Inside an earthed steel power supply case, a circuit board carries live parts closer to the metal than the 2.5 mm wanted in air. This part separates them. Datum: case's face y = 0, underside z = 0, centre x = 0; mm.

- Case: floor top z 0.8, inner walls x ±37.2, with tabs reaching in to x ±36.3 above z 23.
- Board: 70 wide, underside z 5, from y 38 to 334; live screw heads hang down to z 2.6.
- Standoffs: 4.3 thick, at x ±30.5, y 42 and 328; x −30.5, y 160 and 276; x 30.5, y 95 and 187.5.
- Insulated lid underside: z 36.8.
- Six 1 mm leads run along the right wall, outside this part, and cross in over its top between y 280 and 300 at z 35.4.
- Left wall: a moving latch spring up to y 45, above z 24.5; behind it, from y 45 to 55, a fixed lug for a lid screw reaches in to x −28.2, with its nut down to z 36.1 and the screw to z 35.2.
- Flame-retardant; 100,000 a year.

Screw heads 1.8 mm above the steel floor need a solid barrier, and there is little room for one. A 0.4 mm sheet of flame-retardant polycarbonate, PC V0, folded into a U, covers floor and both sides without a joint at the lower corners. It is cut on a steel-rule die and folded warm.

The outside width is 72 mm. That clears the case's tabs by 0.3 mm and leaves 1.2 mm to the wall, enough for the 1 mm leads to lie one above another. Inside, 0.6 mm remains at each edge of the board.

The sides rise to z = 36.6, just under the insulated lid. The right one is cut down to z = 32.4 between y = 280 and 300, where the leads come in. The left one is cut down to z = 23.5 as far as y = 58, so the latch spring moves freely and the screw lug behind it has room.

Eight 4.8 mm holes pass the standoffs with a little play.

The model, in OpenSCAD:

```openscad
// Liner.

$fn = 96;

W = 76;
H = 40;
T = 0.8;  // sheet of the case; the liner lies on its floor
LEAF_EDGES = [24.5, 36.7];
BOARD_Z = 5;
MOUNT_X = 30.5;
MOUNTS = [
    for (row = [[-1, [42, 160, 276, 328]], [1, [42, 95, 187.5, 328]]], y = row[1])
        [row[0] * MOUNT_X, y]
];
CLINCH_HOLE = 4.2;
LINER_T = 0.4;
LINER_W = 72;
LINER_H = 36.6;
LINER_Y = [36, 333.5];
LINER_WALL_Y = 58;
LOOM_GATE = [280, 300];
LOOM_TOP = 35.4;

side = LINER_W / 2;
floor_z = T + LINER_T;
eps = 0.01;

module block(x, y, z) {
    translate([x[0], y[0], z[0]])
        cube([x[1] - x[0], y[1] - y[0], z[1] - z[0]]);
}

// Section across the liner, with its two lower corners rounded
module trough(half, z, r) {
    hull() {
        for (s = [-1, 1])
            translate([s * (half - r), z[0] + r])
                circle(r);
        translate([-half, z[1] - 1])
            square([2 * half, 1]);
    }
}

module liner() {
    difference() {
        translate([0, LINER_Y[1], 0])
            rotate([90, 0, 0])
                linear_extrude(LINER_Y[1] - LINER_Y[0])
                    difference() {
                        trough(side, [T, LINER_H], 2 * LINER_T);
                        trough(side - LINER_T, [floor_z, LINER_H + eps], LINER_T);
                    }

        block([-W, 0], [0, LINER_WALL_Y], [LEAF_EDGES[0] - 1, H]);  // room for the latch and the screw lug
        block([0, W], LOOM_GATE, [LOOM_TOP - 3, H]);
        for (p = MOUNTS)
            translate(p)
                cylinder(h = BOARD_Z, r = CLINCH_HOLE / 2 + 0.3);
    }
}

liner();
```
